A quick-exhaust valve has a single moving part, and this is it: air arriving through an 8 mm hole must press it onto an exhaust nose and pass round it to a cylinder, and air coming back from the cylinder must lift it, shut the 8 mm hole and leave through the nose. It works in a 19 mm round chamber, where the inlet wall and the nose face each other 8 mm apart, and it needs 3 mm of travel; the nose has a 9 mm bore and a flat end 12 mm across. Expect air at up to 10 bar, -5 to 60 °C and a million cycles, with 3,000 parts a year.

Two flat seals and a one-way lip are needed in one piece, so the poppet is moulded in nitrile rubber. The two-part mould parts at the lip's edge, which keeps flash off both sealing faces.

It is 5 mm thick, which leaves 3 mm of travel in the 8 mm space. The face toward the nose is 12 mm across and covers the 9 mm bore; the other is 14 mm and covers the 8 mm inlet.

The lip leans toward the nose and is 19.3 mm across, 0.15 mm a side larger than the chamber. Air from the inlet folds it inward and passes. Air from the cylinder spreads it against the wall and so lifts the poppet. The lip thins from about 1.3 mm at its root to 0.9 mm near the edge, so that it bends easily.

Over the 9 mm bore, 10 bar pushes with 1 MPa × 64 mm² = 64 N. In shear that is 64/(π × 9 × 5) = 0.45 MPa.

The model, in CadQuery:

```python
"""Poppet. Inlet air seats it on the exhaust and folds its lip; air from the cylinder spreads the lip and lifts it."""

import cadquery as cq

EDGE = 0.5
POPPET_D, POPPET_HUB, POPPET_T = 19.3, 13, 5  # its lip presses on the chamber's wall
LIP_AT, LIP_T, LIP_ROOT = 1, 0.8, 3.5


def turned(*points):
    """A half section of (diameter, z), revolved."""
    half = cq.Workplane("XZ").polyline([(d / 2, z) for d, z in points]).close()
    return half.revolve(360, (0, 0, 0), (0, 1, 0))


poppet = turned((0, 0), (POPPET_HUB - 1, 0), (POPPET_HUB, LIP_ROOT), (POPPET_D - 2 * LIP_T, LIP_AT), (POPPET_D, LIP_AT),
                (POPPET_D, LIP_AT + EDGE), (POPPET_HUB + 1, POPPET_T), (0, POPPET_T))

result = poppet
```
